- Background: a 7.7 kg robot stands on one suction cup on panel glass and turns about it.
- Slope to 45°: 53 N along the glass and a tipping moment of 7.3 N m.
- Vacuum 60 kPa; only soft material may touch the glass.
- The cup is clamped between a flat spindle end, 28.4 mm across with a backing ring out to 64 mm, and a rigid disc inside it, 50 mm across and 3.5 mm thick.
- Three collars of the disc, 5.6 mm across and 2.6 mm long, pass through the cup on a 9 mm radius; air is drawn at the centre.
- Neighbouring modules come within 53 mm of the axis. With the cup raised, the floor's ribs are 11 mm above the plane of its lip.
- A person must be able to free it without power.
- Sun, dust, -10 to 50 °C; 1,500 a year.

A lip of 90 mm gives 382 N at 60 kPa. It fits between the neighbours with 8 mm to spare. EPDM stands sun and ozone, and the shape presses in a simple two-part mould.

The thin skirt only seals; it would let the robot rock. So a ring of cleats stands inside it, out to 31 mm radius and 1.5 mm short of the glass. Vacuum draws the cup down onto them, and they carry the tipping: 382 x 0.031 = 11.8 N m if rigid, against 7.3 N m. Channels 1.6 mm wide cut through the ring, so the vacuum reaches the skirt too. The disc's face lies 1 mm higher than the cleats, so it stays off the glass as long as they give less than that.

The web is 3 mm thick where the collars are 2.6 mm long. Tightening therefore squeezes the rubber by 0.4 mm and then stops on the collars, which seals without crushing.

A small upright ear at the lip gives a fingertip a hold. Lifting it lets air in and frees the cup.

The model, in build123d:

```python
"""Main cup."""

import math
from build123d import *

DRAFT = 1.0
FINE_DRAFT = 0.6  # default of peg(); the holes here are drawn straight
MAIN_CUP_D = 90
MAIN_WEB = 6
CUP_T = 3
COLLAR_D = 5.6
CLEAT_W = 5
CLEAT_H = 4.5
MAIN_WEB_D = 64
SPINDLE_SCREW_R = 9
CUT = Mode.SUBTRACT


def tan(degrees):
    return math.tan(math.radians(degrees))


def outline(points):
    """The face inside corners (x, y) or (x, y, radius), listed anticlockwise."""
    corners = []
    for before, here, after in zip(points[-1:] + points[:-1], points, points[1:] + points[:1]):
        at, radius = Vector(*here[:2]), here[2] if len(here) > 2 else 0
        a, b = ((Vector(*p[:2]) - at).normalized() for p in (before, after))
        half = math.radians(a.get_angle(b)) / 2
        run, rise = radius / math.tan(half), radius / math.sin(half) - radius
        corners.append((at + a * run, at + (a + b).normalized() * rise, at + b * run) if radius else (at,))
    edges = []
    for corner, following in zip(corners, corners[1:] + corners[:1]):
        edges += [Edge.make_three_point_arc(*corner)] if len(corner) == 3 else []
        edges += [Edge.make_line(corner[-1], following[0])] if (corner[-1] - following[0]).length > 1e-6 else []
    return Face(Wire(edges))


def oblong(x, y, wide, long, radius=0):
    return [(x + i * wide / 2, y + j * long / 2, radius) for i, j in ((1, -1), (1, 1), (-1, 1), (-1, -1))]


def prism(points, start, end, draft=DRAFT):
    """The outline at height start, drawn to height end; it narrows on the way by the draft."""
    solid = Solid.extrude(outline(points).moved(Pos(0, 0, start)), (0, 0, end - start))
    sides = [face for face in solid.faces() if abs(face.normal_at().Z) < 0.5]
    return solid.draft(sides, Plane((0, 0, start), z_dir=(0, 0, end - start)), draft) if draft else solid


def along_y(section, start, end):
    """A section of corners (x, z), drawn along y."""
    return Solid.extrude(Plane.XZ.offset(-start) * outline(section), (0, end - start, 0))


def peg(at, d, start, end, draft=FINE_DRAFT):
    """A round boss or hole, d across at height start; it narrows toward end by the draft."""
    plane, long = Plane((*at, start), z_dir=(0, 0, end - start)), abs(end - start)
    return Solid.make_cone(d / 2, d / 2 - long * tan(draft), long, plane) if draft else Solid.make_cylinder(d / 2, long, plane)


def turned(profile):
    """A profile of corners (r, z), revolved about z."""
    return Solid.revolve(Plane.XZ * outline(profile), 360, Axis.Z)


def polar(radius, count, first=0):
    return [(radius * math.cos(a), radius * math.sin(a)) for a in (math.radians(first + 360 * k / count) for k in range(count))]


def cup(d, web_r, web_z, screws, air_d):
    """A flat web with a skirt that thins toward the lip, which stands on z = 0. Under vacuum it lands on a ring of cleats, so that only rubber meets the glass."""
    top, ring_r, land = web_z + CUP_T, web_r - 1, web_z - CLEAT_H
    cleats = turned([(ring_r - CLEAT_W, web_z + 1), (ring_r - CLEAT_W + 0.2, land), (ring_r - 0.2, land), (ring_r, web_z + 1)])
    channels = [Rot(0, 0, turn) * prism(oblong(0, 0, d, 1.6), web_z, 0, -DRAFT) for turn in (0, 60, 120)]
    with BuildPart() as rubber:
        add(turned([(0, web_z), (web_r + 0.5, web_z), (d / 2 - 1.5, 0), (d / 2, 0), (d / 2 - 0.1, 0.8), (web_r + 1, top, 2), (0, top)]))
        add(cleats - channels)
        add([peg(at, COLLAR_D, web_z, top, 0) for at in screws] + [peg((0, 0), air_d, web_z, top, 0)], mode=CUT)
    return rubber.part


SPINDLE_SCREWS = polar(SPINDLE_SCREW_R, 3, 90)

lip, web = MAIN_CUP_D / 2, MAIN_WEB_D / 2
ear = along_y([(web + 6, MAIN_WEB - 2), (lip - 0.5, 0.6), (lip - 0.7, MAIN_WEB + CUP_T, 2), (web + 6.2, MAIN_WEB + CUP_T, 2)], -3, 3)
with BuildPart() as rubber:
    add(cup(MAIN_CUP_D, web, MAIN_WEB, SPINDLE_SCREWS, 4))
    add(ear & prism(oblong(lip, 0, 30, 4), 0, MAIN_WEB + CUP_T))  # a finger lifts the lip by this ear, and frees the cup without power

result = rubber.part
```
